A roll of stretch film stands upright on a turning hub at the edge of a wrapper's carriage. Design the fixed axle inside that hub. Heights are from the carriage base's upper face.

- The base is steel, 8 mm thick, with an 11 mm hole. One M10 x 25 screw comes up through it, and nothing else may show below.
- The hub turns on two 6005 bearings (25 x 47 x 12 mm, inner ring 32 mm across its shoulder). They occupy 8 to 20 mm and 40 to 52 mm, with a loose spacer between the inner rings.
- The bearings must slide on by hand and then be held from above. The hub is bonded over them afterwards.
- A felt ring with a 50 mm bore lies round the foot.
- Film and holder press down with up to 200 N. When a roll is put on, allow 150 N sideways at 270 mm.
- 300 a year, indoors.

The sideways push matters most: 150 N at 270 mm gives about 40 N m at the foot. On the 25 mm seat that is some 26 MPa, so strength is no issue. What must not happen is rocking on the base. The foot is 31 mm across and, inside its chamfer, bears on a ring of 30 mm round the 11 mm hole. The ring's section modulus over its area is (30² + 11²) / (8 x 30) = 4.25 mm, so to keep its edge from lifting the screw has to clamp with about 40 / 0.00425 = 9.4 kN. Tightened to 40 N m, M10 gives some 20 kN, twice that.

The foot is 8 mm high and carries the lower bearing. At 31 mm it touches only the inner ring. The seat above is 24.99 mm, for a sliding fit, and reaches 57 mm. A groove at 52 mm, 23.9 mm across and 1.3 mm wide, takes a standard circlip, which holds both bearings and the spacer.

The M10 thread is blind and 20 mm deep; the screw uses 17 mm. The stub is turned from C45 bar, with its thread cut in a second chucking, and zinc-plated.

The model, in FreeCAD:

```python
"""Reel stub. The carriage base's upper face, from which the brief measures heights, is at z = 44."""

import FreeCAD as App
import Part
from FreeCAD import Vector

BASE_Z = 44
REEL_BEARINGS = (52, 84)


def drill(shape, d, depth):
    """A hole up into the face at BASE_Z."""
    return shape.cut(Part.makeCylinder(d / 2, depth + 0.5, Vector(0, 0, BASE_Z - 0.5)))


def tap_blind(shape, d, pitch, depth):
    """A blind thread, with its core hole three pitches deeper."""
    shape = drill(shape, d, depth)
    return drill(shape, round(d - pitch, 1), depth + 3 * pitch)


def turn(*profile):
    """Revolves (radius, z) points about z."""
    points = [Vector(r, 0, z) for r, z in profile]
    face = Part.Face(Part.makePolygon(points + points[:1]))
    return face.revolve(Vector(0, 0, 0), Vector(0, 0, 1), 360)


clip = REEL_BEARINGS[1] + 12
top = clip + 5
flange_r = 31 / 2
shaft_r = 24.99 / 2
edge = 0.5  # outer corners are chamfered by edge

stub = turn(
    (0, BASE_Z),
    (flange_r - edge, BASE_Z),
    (flange_r, BASE_Z + edge),
    (flange_r, REEL_BEARINGS[0] - edge),
    (flange_r - edge, REEL_BEARINGS[0]),
    (shaft_r, REEL_BEARINGS[0]),
    (shaft_r, top - edge),
    (shaft_r - edge, top),
    (0, top),
)
stub = stub.cut(turn((11.95, clip), (12.5, clip), (12.5, clip + 1.3), (11.95, clip + 1.3)))  # DIN 471 groove
stub = tap_blind(stub, 10, 1.5, 20)

result = stub
Part.show(result)
```
